Eleven blades of a small PP suction impeller stand open at the top, and this part closes them, so that air can't slip over their edges; it turns with them at 7,500 rpm in a cleaning robot. With the blades' top edges as datum, on the axis, they run from a radius of 14.7 to 28.5, on a disc of radius 30. The fixed cover's ceiling is 2.5 above them. From it hang two rings: one with its outside at radius 16.1, down to 0.8, and one from radius 18.1 to 19.1, down to 1.6. Air enters through the middle, and as little as possible should leak back there from the rim. The yearly need is 200,000.

Since it has to become one piece with PP blades, it is moulded in PP too, and welded to their top edges.

A flat plate 1 mm thick covers the blades from a radius of 16.6 mm out to 30 mm, flush with the disc below. It stays 0.6 mm under the outer fixed ring. At the inner edge a collar 1 mm thick rises to 1.9 mm, between the two fixed rings, with 0.5 mm to each. Air on its way back must turn through both gaps.

At the rim a skirt reaches 0.8 mm down outside the blade tips. Its bore of 28.75 mm radius leaves about 0.2 mm, which centres the part for welding. All faces open up or down, so a plain two-part mould is enough.

The model, in CadQuery:

```python
"""Impeller shroud."""

import cadquery as cq

IMPELLER_R = 30
EYE_R = 16.6
SHROUD_SKIRT = 0.8


def turned(profile):
    """A profile of (radius, z) revolved about z."""
    return cq.Workplane("XZ").polyline(profile).close().revolve(360, (0, 0), (0, 1))


def make_shroud():
    """Its skirt centres it on the blades, whose tops are z = 0."""
    return turned([
        (EYE_R, 0),
        (IMPELLER_R - 1.25, 0),
        (IMPELLER_R - 1.15, -SHROUD_SKIRT),
        (IMPELLER_R, -SHROUD_SKIRT),
        (IMPELLER_R, 1),
        (EYE_R + 1, 1),
        (EYE_R + 1, 1.9),
        (EYE_R, 1.9),
    ])


result = make_shroud()
```
